On a robot's carriage, a vertical aluminium plate guides the lifting arm, and this part braces it against a horizontal deck; one stands at each side edge of the plate, so 100 are needed a year. Take x from the deck's centre and z from its underside. The guide plate is 30 mm thick, from x = 160 to 190 and z = -290 to 230. The deck is 30 mm thick, with an opening from x = 105 to 203. Hard braking pushes each end of the guide plate with about 3 kN per brace along x, in opposite directions. Below z = -41, beams at the sides leave only x = -235 to 235. Two M12 x 1 proximity switches must also be held at x = -123, z = -38 and -62.

The guide plate reaches far above and below the deck, so the brace must hold it from end to end. One flat piece does that. It hangs under the deck from x = -150 to 230 and tapers down to the guide plate's foot; a horn rises through the deck's opening to its top.

The horn's root is 71 mm wide and 20 mm thick: 3000 x 201/(20 x 71²/6) = 36 MPa, low for 6061-T6. The width is there for stiffness.

Five M10 screws and two 12 mm dowels join it to the guide plate's edge. Its top edge has four M10 threads and a 10 mm dowel hole for the deck; 20 mm of thickness leaves 5 mm of wall beside each thread. The switches screw into two through threads.

It is milled from tooling plate, which is flat as bought. The dowel holes to the guide plate are reamed through both pieces together.

The model, in FreeCAD:

```python
"""Gusset. It hangs under the deck and braces the upright from end to end; its horn rises through the deck's opening."""

import math

import FreeCAD as App
import Part
from FreeCAD import Vector

CARRIAGE = Vector(1040, 0, 1507)  # middle of the traverse plate's underside
ARM = CARRIAGE + Vector(0, 0, 20)  # top of that plate
DECK = ARM + Vector(0, 600, 224)  # underside of the strip carriage, on the mast's middle plane
MIDDLE = DECK + Vector(70, 0, -775)  # foot of the middle stage
INNER = MIDDLE + Vector(-152, 0, -450)  # foot of the inner stage
UPRIGHT_X = (160, 190)
UPRIGHT_Z = (-290, 230)
OPENING_R = 6.5
GUSSET_T, GUSSET_X, GUSSET_END, HORN_X = 20, (-150, 230), -62, (119, 155)
STAGE_HALF = 60
BOSS = 18
INNER_HALF = 50
UP_CAM_Z = (230, 410)
PITCH = {3: 0.5, 4: 0.7, 5: 0.8, 6: 1, 8: 1.25, 10: 1.5, 12: 1.75, 16: 2, 20: 2.5}
CLEAR = {3: 3.4, 4: 4.5, 5: 5.5, 6: 6.6, 8: 9, 10: 11, 12: 13.5, 16: 17.5, 20: 22}
LEAD_IN, EDGE_BREAK = 0.5, 0.5
WAYS = {"+X": (1, 0, 0), "-X": (-1, 0, 0), "+Y": (0, 1, 0), "-Y": (0, -1, 0), "+Z": (0, 0, 1), "-Z": (0, 0, -1)}


def on(face, level, points):
    """Places on a face at that level, each with the way into the face; each point gives the other two coordinates, in the order x, y, z."""
    k = "XYZ".index(face[1])
    return [(Vector(*p[:k], level, *p[k:]), Vector(*WAYS[face]) * -1) for p in points]


def grid(first, second):
    return [(a, b) for a in first for b in second]


def figure(corners):
    """A flat outline in x and z; a corner's third number is its radius."""
    points = [Vector(u, 0, v) for u, v, r in corners]
    arcs = []
    for i, (u, v, r) in enumerate(corners):
        corner = points[i]
        before = (points[i - 1] - corner).normalize()
        after = (points[(i + 1) % len(points)] - corner).normalize()
        half = before.getAngle(after) / 2
        reach = r / math.tan(half)
        middle = (before + after).normalize() * (r / math.sin(half) - r)
        arcs.append((corner + before * reach, corner + middle, corner + after * reach))
    edges = []
    for i, arc in enumerate(arcs):
        edges.append(Part.LineSegment(arcs[i - 1][2], arc[0]).toShape())
        edges.append(Part.Arc(*arc).toShape())
    return Part.Face(Part.Wire(edges))


def hole(body, spots, d, depth, thread=0, pitch=0, sink=0):
    """Holes into a face: drilled, flat-bottomed or to a fit; tapped to the depth thread; countersunk to the diameter sink."""
    for point, way in spots:
        body = body.cut(Part.makeCylinder((d - pitch) / 2, depth, point, way))
        if thread:
            body = body.cut(Part.makeCylinder(d / 2, thread, point, way))
        if sink:
            body = body.cut(Part.makeCone(sink / 2, d / 2, (sink - d) / 2, point, way))
    return body


def tap(body, spots, m, thread):
    return hole(body, spots, m, thread + 3 * PITCH[m], thread, PITCH[m])


def tap_through(body, spots, m, wall):
    return hole(body, spots, m, wall)


def clear(body, spots, m, wall):
    return hole(body, spots, CLEAR[m], wall)


def seat(body, spots, d, depth):
    """A bore to a fit, H7 unless its size says otherwise, with its lead-in."""
    return hole(body, spots, d, depth, sink=d + 2 * LEAD_IN)


GUSSET_FEET, GUSSET_PIN = on("+Z", 0, grid((-125, -20, 85, 216), [GUSSET_T / 2])), on("+Z", 0, [(35, GUSSET_T / 2)])
GUSSET_HOLES, GUSSET_DOWELS = (on("+Y", GUSSET_T, grid([sum(UPRIGHT_X) / 2], heights)) for heights in ((-261, -155, -50, 88, 201), (-205, 135)))
UP_CAM = Vector(BOSS / 2 - INNER_HALF, -STAGE_HALF, sum(UP_CAM_Z) / 2)
UP_SWITCHES = on("-Y", 0, grid([(INNER + UP_CAM - DECK).x], (-38, -62)))

(left, right), (back, front), (low, high) = GUSSET_X, UPRIGHT_X, UPRIGHT_Z
outline = [(left, 0, 3), (left, GUSSET_END, 10), (back, low, 10), (front, low, 10), (right, GUSSET_END, 10), (right, 0, 3),
           (front, 0, OPENING_R), (front, high, 3), (HORN_X[1], high, 10), (HORN_X[0], 0, OPENING_R)]
gusset = figure(outline).extrude(Vector(0, GUSSET_T, 0))

# Chamfers the outlines of the flat faces, where a hand meets them.
rims = [e for e in gusset.Edges if abs(e.CenterOfMass.y - GUSSET_T / 2) > GUSSET_T / 4]
gusset = gusset.makeChamfer(EDGE_BREAK, rims)

gusset = clear(gusset, GUSSET_HOLES, 10, GUSSET_T)
gusset = seat(gusset, GUSSET_DOWELS, 12, GUSSET_T)
gusset = tap(gusset, GUSSET_FEET, 10, 23)
gusset = seat(gusset, GUSSET_PIN, 10, 22)
gusset = tap_through(gusset, UP_SWITCHES, 12, GUSSET_T)

result = gusset
Part.show(result)
```
